This bar holds the sixteen tip fittings of a hand-held pipette in line. Datum: the first fitting's axis at sole level; x along the row, y across, z up, in mm.

- Fittings: pitch 4.5; shanks Ø2.35 with six crushable corners, 6 long, shoulders seating at z 6. Any one must be replaceable.
- Housing: grooves along both sides, z 5.9–8.1, from y ±7.8 out to ±10.5, x −4.2 to 71.2.
- Two ejector rods at (2.25, 4) and (65.25, −4): shank Ø3, head Ø4.5 × 1.5, its underside at z 20 when raised, travel 4.2 down. A spring, Ø4 and 7.5 long when raised, pushes each head up.
- Two stripper posts, 5.5 × 1.4, pass at x 33.75, y ±5.9.
- Two lever arms, inner faces 11.2 apart, pass at x 56.25.

Loading tips pushes up with 60 N in all. We build 3,000 a year.

Sixteen press fits and two sliding guides in one piece call for a stiff moulding that keeps its grip. PBT-GF30 suits, and one tool sets the pitch for good.

A 2 mm deck slides into the housing's grooves. A ridge 4.6 mm wide raises the holes to the full 6 mm of the shanks. They are 2.25 mm, so the fittings' corners crush by 0.1 mm on diameter. With 30 N on each side, 6.8 mm from the ridge, the deck sees 30 × 6.8 / (75 × 2²/6) = 4.1 MPa.

Each ejector rod gets a 6.9 mm tower. Its lower bore, 3.15 mm, guides the shank; the upper, 4.6 mm, guides the head and encloses the spring, which sits at z 12.5. Guiding at two heights keeps the rod from tilting. Windows of 6.3 × 2.2 mm clear the stripper's posts, and a cross block 10.7 mm wide keeps the lever's arms apart.

The part in OpenSCAD (millimetres):

```openscad
// Fitting bar. Here the first fitting's axis stands at x = 41, not at 0; y and z are the brief's.

$fn = 96;

WALL = 2;
HALF = 12.5;
CHANNELS = 16;
PITCH = 4.5;
FIRST = 41;
ROW = [for (k = [0 : CHANNELS - 1]) FIRST + PITCH * k];
MIDDLE = (ROW[0] + ROW[CHANNELS - 1]) / 2;
STRIPPER_HALF = 6.6;
BAR_LOW = 6;
BAR_DECK = 8;
BAR_HIGH = 12;
BAR_ENDS = [37, 112];
SHANK = 2.35;
SHANK_PRESS = 0.1;
EJECT_RODS = [[MIDDLE - 7 * PITCH, 4], [MIDDLE + 7 * PITCH, -4]];
TOWER = 6.9;
TOWER_SEAT = 12.5;
TOWER_HIGH = 21.5;
GUIDE_PLAY = 0.15;
EJECT_ROD = [3, 4.5];  // diameters of its shank and its head, which both run in the tower
EJECT_PIVOT = MIDDLE + 5 * PITCH;
LEVER_HALF = 7.2;
DRAFT = tan(0.6);
eps = 0.01;

module plate() {
    width = 2 * (HALF - WALL - 0.15);
    translate([0, 0, BAR_LOW])
        linear_extrude(BAR_DECK - BAR_LOW)
            difference() {
                translate([BAR_ENDS[0], -width / 2])
                    square([BAR_ENDS[1] - BAR_ENDS[0], width]);
                for (y = [STRIPPER_HALF - 0.7, 0.7 - STRIPPER_HALF])
                    translate([MIDDLE, y])
                        square([6.3, 2.2], center = true);
            }
}

module rib() {
    high = BAR_HIGH - BAR_DECK;
    inset = high * DRAFT;
    hull()
        for (x = [ROW[0], ROW[CHANNELS - 1]])
            translate([x, 0, BAR_DECK])
                cylinder(r1 = 4.6 / 2, r2 = 4.6 / 2 - inset, h = high);
    // keeps the lever's arms apart
    size = [1.6, 2 * LEVER_HALF - 3.7];
    translate([EJECT_PIVOT, 0, BAR_DECK])
        linear_extrude(high, scale = [1 - 2 * inset / size[0], 1 - 2 * inset / size[1]])
            square(size, center = true);
}

// stepped bore for the rod's shank and, above the seat, its head and spring
module rod_bore() {
    shank = (EJECT_ROD[0] + GUIDE_PLAY) / 2;
    head = (EJECT_ROD[1] + GUIDE_PLAY - 0.05) / 2;
    rotate_extrude()
        polygon([
            [0, BAR_LOW - eps],
            [shank - eps * DRAFT, BAR_LOW - eps],
            [shank + (TOWER_SEAT - BAR_LOW) * DRAFT, TOWER_SEAT],
            [head, TOWER_SEAT],
            [head + (TOWER_HIGH + eps - TOWER_SEAT) * DRAFT, TOWER_HIGH + eps],
            [0, TOWER_HIGH + eps]
        ]);
}

difference() {
    union() {
        plate();
        rib();
        // towers that guide the rods and enclose the springs
        for (p = EJECT_RODS)
            translate([p[0], p[1], BAR_DECK])
                cylinder(r1 = TOWER / 2, r2 = TOWER / 2 - 0.14, h = TOWER_HIGH - BAR_DECK);
    }
    for (p = EJECT_RODS)
        translate(p)
            rod_bore();
    for (x = ROW)
        translate([x, 0, BAR_LOW - eps])
            cylinder(d = SHANK - SHANK_PRESS, h = BAR_HIGH - BAR_LOW + 2 * eps);
}
```
